The front of a cabinet hood, 900 mm long and 640 mm high; 200 a year. Zero is the middle of the bottom edge.

The hood's top and end sheets, 2 mm steel, meet this wall along its outline, with outer corner radii of 40 mm at the upper left and 60 mm at the upper right. The hood is lowered over a base plate that has M5 threads at x -320, 0 and 320, 10 mm up. Two arms of that base, 80 mm wide and 20 mm high, stick out through the wall at x ±400. Posts 40 mm square stand on the base and carry a top plate, on which the hood's top sheet comes to rest. The front two are at x ±120, 13 mm behind this wall.

Technicians reach the electrics through this wall; the largest box is 278 x 127 x 83 mm. A 4 kg cover closes the access. It spans x -448 to 440 and 24 to 576 mm up, left of x = -203 up to 636 mm, and is held by M5 screws at (-403, 591), (-403, 55), (403, 55) and (403, 535). Indoor use.

The wall is flat, and its neighbours weld along the edge, so it is a laser-cut blank of 2 mm DC01 with no bends. It is the same thickness as the sheets it joins, which suits thin corner seams.

The access opening is 740 x 460 mm with 20 mm corners. The posts behind it leave 230 mm free at each end and 200 mm in the middle. The largest box passes end first at either end, with about 50 mm on each side for a hand, and the cover overlaps the opening on every side. An 80 mm band of sheet remains at each end, with room for the cover's screws.

2 mm sheet is too thin for an M5 thread, so the four cover holes are 6.4 mm, for pressed-in clinch nuts. The three holes at the bottom are 6.5 mm, which gives the M5 screws 0.75 mm of play all round, so that they still enter once the hood rests on the base's top plate.

Two notches, 82 mm wide and 21 mm high, clear the base's arms by 1 mm and are open below, so the hood can be lowered straight on.

The part in CadQuery (millimetres):

```python
"""Front wall, drawn where it stands in the machine: the brief's zero is at x 0, z 60 here, and the outer face is at y -95."""

import cadquery as cq

DECK, FLOOR = 700, 60  # heights
HALF_LENGTH, FRONT, SHEET = 450, -95, 2
LEFT_R = 40
RIGHT_R = 60
COVER_SCREWS = ((-403, 651), (-403, 115), (403, 115), (403, 595))
OPENING, OPENING_Z = (740, 460), 355
FLOOR_T = 20
SHELF = FLOOR + FLOOR_T
TOES_X, TOE_WIDTH = (-400, 400), 80
HOOD_SCREWS = (-320, 0, 320)
HOOD_HOLE = 6.5

INNER = FRONT + SHEET

NOTCH_HALF = TOE_WIDTH / 2 + 1  # the walls ride over the toes
TOE_NOTCHES = [p for x in TOES_X for p in ((x - NOTCH_HALF, FLOOR), (x - NOTCH_HALF, SHELF + 1), (x + NOTCH_HALF, SHELF + 1), (x + NOTCH_HALF, FLOOR))]
WALL_OUTLINE = [(-HALF_LENGTH, FLOOR), *TOE_NOTCHES, (HALF_LENGTH, FLOOR), (HALF_LENGTH, DECK), (-HALF_LENGTH, DECK)]
CLINCH_D = 6.4


def inner_face():
    """A workplane on the inner face, in (x, z), that extrudes towards the outer face."""
    return cq.Workplane("XZ", origin=(0, INNER, 0))


wall = (
    inner_face()
    .polyline(WALL_OUTLINE)
    .close()
    .extrude(SHEET)
    .edges("|Y and >X and >Z")
    .fillet(RIGHT_R)
    .edges("|Y and <X and >Z")
    .fillet(LEFT_R)
)

# service opening and screw holes
opening = inner_face().center(0, OPENING_Z).rect(*OPENING).extrude(SHEET).edges("|Y").fillet(20)
cover_holes = inner_face().pushPoints(COVER_SCREWS).circle(CLINCH_D / 2).extrude(SHEET)
hood_holes = (
    inner_face()
    .pushPoints([(x, FLOOR + FLOOR_T / 2) for x in HOOD_SCREWS])
    .circle(HOOD_HOLE / 2)
    .extrude(SHEET)
)

result = wall.cut(opening).cut(cover_holes).cut(hood_holes)
```
